The moving frame of a small lift has two upright posts, 138 mm apart. One design serves both: twenty a year.

Heights are from the post's foot, sideways sizes from its axis. A 12 mm bar lies under the foot and a 9 mm seat on the head, 770 mm up; each has a 9 mm hole on the axis. Two 6 mm plates lie against one side face, 15 mm from the axis, centred 31 and 453 mm up. Each has 6.6 mm holes 13 mm above and below its centre. On the front post, a guide rail 640 mm long stands on the front face, also 15 mm out, with eleven M4 screws at 60 mm, the first 132 mm up; a stop has M6 screws at 60 and 80.

The worst load is 30 N m of bending at the upper plate. Indoors; the posts show when the lift is up.

Fixings are needed on two faces and at both ends, and at different heights. A 30 × 30 slot profile in 6063 gives all of them without drilling the sides. Its faces lie 15 mm from the axis, as the plates and the rail need.

The slots, with an 8.2 mm mouth, take M6 slot nuts for the plates and the stop, which can be shifted to line up. On the front post, a tapped strip in the front slot takes the rail's eleven screws.

The profile's section modulus is roughly 1.8 cm³, so 30 N m gives about 17 MPa. Stiffness comes with it.

Each post is sawn to 770 mm, and its core is tapped M8, 22 mm deep, at both ends. An M8 × 25 screw then holds 13 mm deep through the lower bar and 16 mm through the upper seat. Black anodising suits a piece that shows.

The model, in build123d:

```python
"""Stage post."""

from collections import namedtuple
from functools import cache
from build123d import *

UP = (0, 0, 1)
DOWN = (0, 0, -1)
PITCH = {3: 0.5, 4: 0.7, 5: 0.8, 6: 1, 8: 1.25, 10: 1.5}  # ISO metric coarse
CLEARANCE = {3: 3.4, 4: 4.5, 5: 5.5, 6: 6.6, 8: 9, 10: 11}  # ISO 273 medium
SINK = 2.24
PLATE = 6
PROFILES = {40: (8.2, 4.3, 20.2, 12.2, 6.8), 30: (8.2, 2.2, 16.5, 9, 6.8), 20: (6.2, 1.8, 11, 6.1, 4.2)}  # slot, lip, room, depth, core
STAGE_POST = 30
STAGE_Z = (440, 1210)


def at(x=0, y=0, z=0, way=UP, x_dir=None):
    """A place whose z axis points along way."""
    return Plane((x, y, z), x_dir=x_dir, z_dir=way).location


def mirrored(half):
    """An outline from its half at +y."""
    return half + [(x, -y) for x, y in reversed(half)]


def outline(points, radius=0, plane=Plane.XY):
    with BuildSketch(plane) as sketch:
        with BuildLine():
            FilletPolyline(*points, radius=radius, close=True) if radius else Polyline(*points, close=True)
        make_face()
    return sketch.sketch


Holes = namedtuple("Holes", "kind size spots depth way blind recess", defaults=(PLATE, DOWN, False, 0))


def hole_d(holes):
    return CLEARANCE[holes.size] if holes.kind in ("clear", "sunk") else holes.size


def drill(*groups):
    down = (Align.CENTER, Align.CENTER, Align.MIN)
    for holes in groups:
        with Locations(*[at(*spot, holes.way) for spot in holes.spots]):
            Cylinder(hole_d(holes) / 2, holes.depth, align=down, mode=Mode.SUBTRACT)
            if holes.kind == "sunk":
                head = SINK * holes.size / 2 + holes.recess
                Cone(head, 1, head - 1, align=down, mode=Mode.SUBTRACT)
            if holes.kind == "tap" and holes.blind:
                Cylinder((holes.size - PITCH[holes.size]) / 2, holes.depth + 3 * PITCH[holes.size], align=down, mode=Mode.SUBTRACT)


CORNER_HOLES = 0.765  # of a profile's size, apart
END_THREAD = 22


@cache
def profile_section(size):
    """A T-slot profile: slot 8 at 40 and 30, slot 6 at 20."""
    mouth, lip, room, deep, core = PROFILES[size]
    face, floor = size / 2, size / 2 - deep
    web = 1.1 if size == 20 else 1.6
    half = [(face + 1, mouth / 2), (face - lip, mouth / 2), (face - lip, room / 2), (room / 2 + web, room / 2), (floor, floor - web)]
    groove = outline(mirrored(half))
    with BuildSketch() as sketch:
        RectangleRounded(size, size, size / 10)
        Circle(core / 2, mode=Mode.SUBTRACT)
        with PolarLocations(0, 4):
            add(groove, mode=Mode.SUBTRACT)
        if size > 20:
            with GridLocations(size * CORNER_HOLES, size * CORNER_HOLES, 2, 2):
                Circle(size / 15, mode=Mode.SUBTRACT)
    return sketch.sketch


STAGE_LONG = STAGE_Z[1] - STAGE_Z[0]


def end_taps(long):
    return [Holes("tap", 8, [(0, 0, 0)], END_THREAD, UP), Holes("tap", 8, [(0, 0, long)], END_THREAD, DOWN)]


@cache
def make_stage_post():
    with BuildPart() as part:
        extrude(profile_section(STAGE_POST), STAGE_LONG)
        drill(*end_taps(STAGE_LONG))
    return part.part


result = make_stage_post()
```
